Four of these form the bodies of arms in a hanging scissor lift; 48 are needed a year.

- The arm's end bores are 1,060 mm apart. Solid end pieces, 60 mm wide and 20 mm thick, reach 40 mm inward of each bore and are welded on.
- A sleeve 30 mm across and 20 mm long is welded in, crosswise, midway between the bores.
- The pins clamp the arm over 20 mm of thickness. The next arm passes 3.75 mm from its inner face.
- At the middle the arm bends edgewise with 0.78 kN m and is pulled with 11 kN. The hoist's peak is 1.5 times that.
- Everything above the gripper adds to what the hoist must lift, so keep it light.
- The arm is painted after welding, and lint must not collect inside it.

The end pieces and pins settle 60 × 20 mm outside. What remains is solid or hollow. A hollow section with 4 mm walls weighs under half as much as bar and is sawn to 980 mm, the distance between the end pieces.

Its weakest place is the middle, where a 30.2 mm hole passes the sleeve. Leaving the sleeve out of account, bending gives 780,000 / 5,530 = 141 MPa and the pull 38 MPa, about 180 MPa together. At the hoist's peak that is 270 MPa. S235 would yield, so the tube is S355.

The end pieces shut both ends against lint. A 4 mm hole in the narrow edge, 40 mm from one end, lets hot air out while they are welded. Left open, it would let lint in, so it is closed with a spot of weld once the arm has cooled, before painting.

The model, in FreeCAD:

```python
"""Outer tube."""

import math

import FreeCAD as App
import Part
from FreeCAD import Vector

X = Vector(1, 0, 0)
ARM = 1060
NARROW = 60
ARM_T = 20
EYE_L = 40
ARM_WALL = 4
OUTER_SLEEVE = 30


def rounded_rectangle(x, w, h, r):
    """A face across the X axis, w along Y and h along Z."""
    a, b = w / 2, h / 2
    m = r * (1 - math.sqrt(0.5))

    def p(y, z):
        return Vector(x, y, z)

    edges = [
        Part.LineSegment(p(-a + r, -b), p(a - r, -b)),
        Part.Arc(p(a - r, -b), p(a - m, -b + m), p(a, -b + r)),
        Part.LineSegment(p(a, -b + r), p(a, b - r)),
        Part.Arc(p(a, b - r), p(a - m, b - m), p(a - r, b)),
        Part.LineSegment(p(a - r, b), p(-a + r, b)),
        Part.Arc(p(-a + r, b), p(-a + m, b - m), p(-a, b - r)),
        Part.LineSegment(p(-a, b - r), p(-a, -b + r)),
        Part.Arc(p(-a, -b + r), p(-a + m, -b + m), p(-a + r, -b)),
    ]
    return Part.Face(Part.Wire([e.toShape() for e in edges]))


def box_section(x, w, h, wall):
    outer = rounded_rectangle(x, w, h, 2 * wall)
    inner = rounded_rectangle(x, w - 2 * wall, h - 2 * wall, wall)
    return outer.cut(inner)


width = NARROW
sleeve = OUTER_SLEEVE
half = ARM / 2 - EYE_L

tube = box_section(-half, width, ARM_T, ARM_WALL).extrude(X * (2 * half))
tube = tube.cut(Part.makeCylinder((sleeve + 0.2) / 2, ARM_T, Vector(0, 0, -ARM_T / 2)))

vent = Part.makeCylinder(4 / 2, ARM_WALL)  # vent for welding; welded shut before painting
vent.Placement = App.Placement(Vector(ARM / 2 - 2 * EYE_L, width / 2, 0), App.Rotation(X, 90))
tube = tube.cut(vent)

result = tube
Part.show(result)
```
